The body of a 60 mm square servo motor holds the stator against 3.8 N m and leads its heat out; 60,000 a year are needed, for damp, dusty air. Measured from its front end, a 55.18 mm spigot enters 3.35 mm, the steel stator (56.09 mm outside, up to 80 K warm) lies from 9.8 to 52.85, and a 55.98 mm spigot enters 1.5 mm at the rear end, at 63.5; M3 screws pass at (-26.6, 16.6) and every 90° from there, and 8.5 mm screw heads need access at (±24.75, ±24.75). The top, 30 mm over the axis, takes a power socket, with M2 screws at (x, distance from front) = (4.3, 60.6) and (-16.1, 48.4), an M2 earth stud at (-11.3, 54.5), a 9.9 x 2.7 mm contact sheath at (-6.6, 60.1) and a 2 mm stator dowel at (-2, 51.8).

Everything along the axis is straight, so I extrude the section in 6063-T6, saw it and bore it. A casting would need draft in the bore and the corner channels.

The bore is 56.00 mm, which grips the stator by 0.09 mm. Warming by 80 K gives back 11e-6 x 56 x 80 = 0.05 mm, and the rest still holds far more than 3.8 N m. In front the bore narrows to 55.2 mm. This takes the flange's spigot and leaves a 0.4 mm shoulder for the stator to stop on.

The corner channels have a 5.25 mm radius about the mounting screws, 1 mm clear of their heads. The M3 holes are 3.4 mm, with 1.2 mm of wall to the channel.

The top is milled with a window of 10.2 x 3 mm for the sheath, 0.15 mm clear all round. One M2 socket hole is blind. The other breaks into the bore behind the stator, where the wall is 2.3 mm. It lies outside the socket's seal, so its screw is set with thread sealant against damp and dust. The outside is painted, but the earth stud's seat and both end faces are masked and stay bare: the stud earths the frame, and the frame earths the metal parts at its two ends.

The model, in CadQuery:

```python
"""Frame. Seen from the rear, x is to the right and y up from the axis; z runs toward the rear, and the front end lies at z = 7, so z is the distance from the front plus 7."""

import cadquery as cq

SQUARE = 60
FLANGE_T = 7
FLAT = 19.5  # half the width of a side, between two corner channels
CHANNEL_R = 5.25
EDGE_R = 0.6
BRACKET_Z = 70.5
SCREW_FAR, SCREW_NEAR = 26.6, 16.6
BODY_SCREWS = [(-SCREW_FAR, SCREW_NEAR), (-SCREW_NEAR, -SCREW_FAR), (SCREW_FAR, -SCREW_NEAR), (SCREW_NEAR, SCREW_FAR)]
M3_CLEAR = 3.4
LEAD_IN = 0.4
MOULD_PLAY = 0.15
STATOR_D = 56
STACK_Z = 16.8
DOWEL_D = 2
DOWEL_X = -2
DOWEL_Z = 58.8
FRONT_BORE = 55.2  # its end is the shoulder that the stack stops on
POWER_X, POWER_Z = -5.9, 61.5
POWER_EAR = (10.2, 6.1)
POWER_PITCH = 3.6
CRANK = (-2.5, -5.6)
SHEATH_W = 2.7
EARTH_THREAD = 2
SOCKET_SCREW = (2, 4, 3, 2)  # thread, length, and the head's diameter and height


def body_prism(z, height):
    """The square with its four corner channels, from z toward the rear."""
    plane = cq.Workplane("XY", origin=(0, 0, z))
    inner = cq.selectors.BoxSelector((-FLAT - 1, -FLAT - 1, z), (FLAT + 1, FLAT + 1, z + height))
    return (
        plane.rect(SQUARE, 2 * FLAT).extrude(height)
        .union(plane.rect(2 * FLAT, SQUARE).extrude(height))
        .edges("|Z").edges(inner).fillet(CHANNEL_R)
        .edges("|Z").edges(">X or <X or >Y or <Y").fillet(EDGE_R)
    )


POWER_SEAT_PLANE = cq.Plane(origin=(POWER_X, SQUARE / 2, POWER_Z), xDir=(1, 0, 0), normal=(0, 1, 0))
POWER_SCREWS = [(POWER_EAR[0], -POWER_EAR[1]), (-POWER_EAR[0], POWER_EAR[1])]  # one hole is blind, the other lies behind the stack
POWER_PINS = [(POWER_PITCH * (k - 1.5), 0) for k in range(4)]  # earth, U, V, W
TAILS = [(x + CRANK[0], y + CRANK[1]) for x, y in POWER_PINS[1:]]
SHEATH_L = 2 * POWER_PITCH + SHEATH_W
WINDOW = (SHEATH_L + 2 * MOULD_PLAY, SHEATH_W + 2 * MOULD_PLAY)
DOWEL_AT = (DOWEL_X - POWER_X, POWER_Z - DOWEL_Z)
FRAME_BORE = [
    (FRONT_BORE / 2 + LEAD_IN, FLANGE_T), (FRONT_BORE / 2, FLANGE_T + LEAD_IN), (FRONT_BORE / 2, STACK_Z),
    (STATOR_D / 2, STACK_Z), (STATOR_D / 2, BRACKET_Z - LEAD_IN), (STATOR_D / 2 + LEAD_IN, BRACKET_Z)]
SOCKET_THREAD, SOCKET_DRILL, THROUGH_WALL = 4, 5, 6

bore = (
    cq.Workplane("XZ")
    .polyline([(0, FLANGE_T), *FRAME_BORE, (0, BRACKET_Z)]).close()
    .revolve(360, (0, 0, 0), (0, 1, 0))
)
power_seat = cq.Workplane(POWER_SEAT_PLANE)

frame = (
    body_prism(FLANGE_T, BRACKET_Z - FLANGE_T)
    .cut(bore)
    .copyWorkplane(cq.Workplane("XY", origin=(0, 0, BRACKET_Z)))
    .pushPoints(BODY_SCREWS).hole(M3_CLEAR)
)

# the window for the contacts' tails, the earth's M2 thread and the dowel's hole
frame = (
    frame.copyWorkplane(power_seat)
    .moveTo(*TAILS[1]).slot2D(*WINDOW)
    .moveTo(*POWER_PINS[0]).circle(EARTH_THREAD / 2)
    .moveTo(*DOWEL_AT).circle(DOWEL_D / 2)
    .cutBlind(-THROUGH_WALL)
)

frame = (
    frame.copyWorkplane(power_seat)
    .pushPoints(POWER_SCREWS).hole(SOCKET_SCREW[0], SOCKET_THREAD)  # M2
    .copyWorkplane(power_seat)
    .pushPoints(POWER_SCREWS).hole(2 * 0.8, SOCKET_DRILL)
)

result = frame
```
